We need the ring that stops a hoist's brake from turning back. It lies loose between two friction linings, 50 mm outside, on a 30 mm spigot, and they clamp it with 4.2 kN.

Two sprung pawls, 4.6 mm thick, engage it from opposite sides. Their noses reach in to 27.9 mm from the axis. Seen from the handwheel, the ring must turn freely clockwise and lock anticlockwise, after no more than 20 degrees of backward turn. Both pawls should catch together.

It holds 37 Nm at rated load and 55 Nm at proof, and the pawls click over it at every lifting stroke. The linings run dry, and their wear depends on these faces. Make 20,000 a year.

Both pawls catch together only with an even number of teeth. I take 24: a step of 15 degrees, within the 20 allowed.

The teeth run from 27.5 to 31 mm radius, outside the linings, so the pawls never touch them. The locking flank is radial and the back is a long slope that lifts the pawl gently. Each pawl takes 37 / 0.029 / 2, about 640 N, on about 2.2 x 4.6 mm of flank between the roundings, some 63 MPa. Tooth corners are rounded by 0.3 mm.

The bore is 30.3 mm, free to turn on the spigot. The thickness is 4.6 mm, the same as the pawls.

One flat outline suits fine blanking, which gives clean flanks without machining. The steel is 16MnCr5, case hardened 0.5 mm deep against the clicking pawls, then ground on both faces for the linings.

CAD program (CadQuery, mm):

```python
"""Ratchet disc."""

import math

import cadquery as cq

PLAY = 0.2  # of a pin in a punched hole, or between faces


def polar(radius, angle):
    return radius * math.cos(math.radians(angle)), radius * math.sin(math.radians(angle))


SPIGOT_D = 30
RATCHET_T = 4.6
RATCHET_TEETH = 24
RATCHET_TIP = 31
RATCHET_ROOT = 27.5
RATCHET_BORE = SPIGOT_D + 1.5 * PLAY

RATCHET = [
    polar(r, 360 * k / RATCHET_TEETH + a)
    for k in range(RATCHET_TEETH)
    for r, a in ((RATCHET_TIP, -1.5), (RATCHET_TIP, 0), (RATCHET_ROOT, 0))
]

result = (
    cq.Workplane("XY")
    .polyline(RATCHET)
    .close()
    .extrude(RATCHET_T)
    .edges("|Z")
    .fillet(0.3)
    .faces(">Z")
    .workplane(origin=(0, 0, 0))
    .hole(RATCHET_BORE)
)
```
